Design the right drive wheel of a 420 g toy robot. Heights are in mm outward from the wheel's inner face, on its axis.

- A plastic cross rod drives it. The rod has a four-armed key, 8 across and 2 thick, up to height 5. A 6 mm pin follows, with a split head that springs out 0.5 on each of two sides from height 16.2 and ends at 20.2.
- The rod must push in by hand, and the head must stay within reach of tweezers for removal.
- A soft tyre band, 15.6 wide and moulded with a 64.8 bore, is stretched on and must finish at 70 outside with 1.8 of thickness.
- Torque: 0.04 N·m running, 0.12 N·m stalled. Weight on the wheel: about 2 N.
- Its face is the most visible part of the robot's side.
- Indoor floors. 60,000 a year.

The band fixes the rim: 70 less twice 1.8 gives a 66.4 mm seat. A lip on the outer side keeps the band from walking off outward. Inward only its grip holds it: stretched by 2.5%, soft rubber of about 4 MPa pulls with 0.025 × 4 × 15.6 × 1.8 = 2.8 N and presses on the rim with 2π × 2.8 = 18 N in all. At a friction of 0.5 that resists 9 N, and the floor pushes sideways with about 2 N at most. The lip is 69 mm across, so it stays 0.5 mm clear of a flat floor.

The rod enters a central sleeve. Two crossed slots, 2.15 mm wide, take its key, so it fits at any quarter turn. At stall each key arm presses with 120 / (4 × 3.8) = 8 N on about 0.5 × 5 mm of sleeve, or 3 MPa. Moulded ABS carries that and gives a good visible face.

The pin's head snaps out on the floor of a cup at 16 mm. The cup is open outward, so tweezers can pinch the head and free the wheel.

The face is a dished 1.5 mm wall with sixteen swept vanes, 0.6 mm proud. Rim, sleeve, slots and cup all open along the axis, so the mould needs no slides.

The model, in CadQuery:

```python
"""Wheel."""

import math
import cadquery as cq

THIN_WALL = 1.5
RIB_DRAFT = 0.6
PLAY = 0.15
WHEEL_D = 70
TYRE_T = 1.8
RIM_R, RIM_H = WHEEL_D / 2 - TYRE_T, 16
WHEEL_FACE = [(32.4, 17.8), (27, 20.1), (21.5, 21.7), (10.8, 18.5)]  # radius, height
VANES, VANE_H = 16, 0.6
VANE = [(12, 14, 1.5), (21.5, 0, 2.2), (27, 9.5, 2.2), (32, 17, 2.2)]  # radius, degrees of sweep, groove between two vanes
WHEEL_CUP_Z = 16  # floor of the centre cup
KEY_T = 2
KEY_L = 5.5
PIN_D = 6
PIN_BARB = 0.5


def slope(degrees):
    return math.tan(math.radians(degrees))


def wheel_face(lift=0.0):
    return [(r, z + lift) for r, z in WHEEL_FACE]


def polar(r, angle):
    return (r * math.cos(math.radians(angle)), r * math.sin(math.radians(angle)))


def make_vane():
    """A chevron from the hub to the rim, with a groove on either side."""
    pitch = 360 / VANES
    front, back = (
        [polar(r, sweep + turn + way * math.degrees(groove / 2 / r)) for r, sweep, groove in VANE]
        for turn, way in ((0, 1), (pitch, -1))
    )
    end = polar(VANE[-1][0], VANE[-1][1] + pitch / 2)
    return (
        cq.Workplane("XY", origin=(0, 0, RIM_H))
        .moveTo(*front[0])
        .lineTo(*front[1])
        .threePointArc(front[2], front[3])
        .threePointArc(end, back[3])
        .threePointArc(back[2], back[1])
        .lineTo(*back[0])
        .close()
        .extrude(8)
    )


def make_vanes():
    vane = make_vane()
    vanes = vane
    for i in range(1, VANES):
        vanes = vanes.union(vane.rotate((0, 0, 0), (0, 0, 1), i * 360 / VANES))
    top, low = wheel_face(VANE_H), wheel_face(-0.5)
    layer = (
        cq.Workplane("XZ")
        .moveTo(*top[0])
        .threePointArc(top[1], top[2])
        .lineTo(*top[3])
        .lineTo(*low[3])
        .lineTo(*low[2])
        .threePointArc(low[1], low[0])
        .close()
        .revolve(360, (0, 0), (0, 1))
    )
    return vanes.intersect(layer)


def make_wheel():
    """The right one."""
    lip, cup, barb = WHEEL_D / 2 - 0.5, WHEEL_CUP_Z, PIN_D / 2 + PIN_BARB
    face, under = wheel_face(), wheel_face(-THIN_WALL)
    rim = [(RIM_R - 0.15, 0), (RIM_R + 0.05, RIM_H), (lip, RIM_H), (lip - 0.1, RIM_H + 1.4), face[0]]
    hub = [face[3], (8.8, 22.3), (5.9, 22.3), (5.6, cup), (PIN_D / 2 + 0.1, cup)]
    bore = [
        (PIN_D / 2 + 0.2, KEY_L + 1.5),
        (barb + 0.1, KEY_L),
        (barb + 0.2, 0),
        (5.3, 0),
        (5.5, cup - THIN_WALL),
        (7.1, cup - THIN_WALL),
        (7.3, 19.2),
        (8.4, 19.2),
    ]
    wheel = (
        cq.Workplane("XZ")
        .polyline(rim)
        .threePointArc(face[1], face[2])
        .polyline([*hub, *bore, (9.9, under[3][1] - 0.3), under[2]], includeCurrent=True)
        .threePointArc(under[1], (RIM_R - 1.9, under[0][1] + 0.5))
        .lineTo(RIM_R - 1.6, 0)
        .close()
        .revolve(360, (0, 0), (0, 1))
    )
    wheel = wheel.faces(">Z").edges(cq.selectors.RadiusNthSelector(0)).fillet(0.5)
    wheel = wheel.faces(">Z").edges(cq.selectors.RadiusNthSelector(-1)).fillet(0.8)
    wheel = wheel.edges(cq.selectors.BoxSelector((-1, -1, RIM_H + 1.3), (1, 1, RIM_H + 1.5))).fillet(0.8)
    wheel = wheel.union(make_vanes())
    # Slots for the rod's key
    root, tip = -1, KEY_L - 0.4
    length, width = 12.4, KEY_T + PLAY
    spread = 2 * (tip - root) * slope(RIB_DRAFT)
    slot = (
        cq.Workplane("XY", origin=(0, 0, root))
        .rect(length + spread, width + spread)
        .workplane(offset=tip - root)
        .rect(length, width)
        .loft(ruled=True)
    )
    return wheel.cut(slot).cut(slot.rotate((0, 0, 0), (0, 0, 1), 90))


result = make_wheel()
```
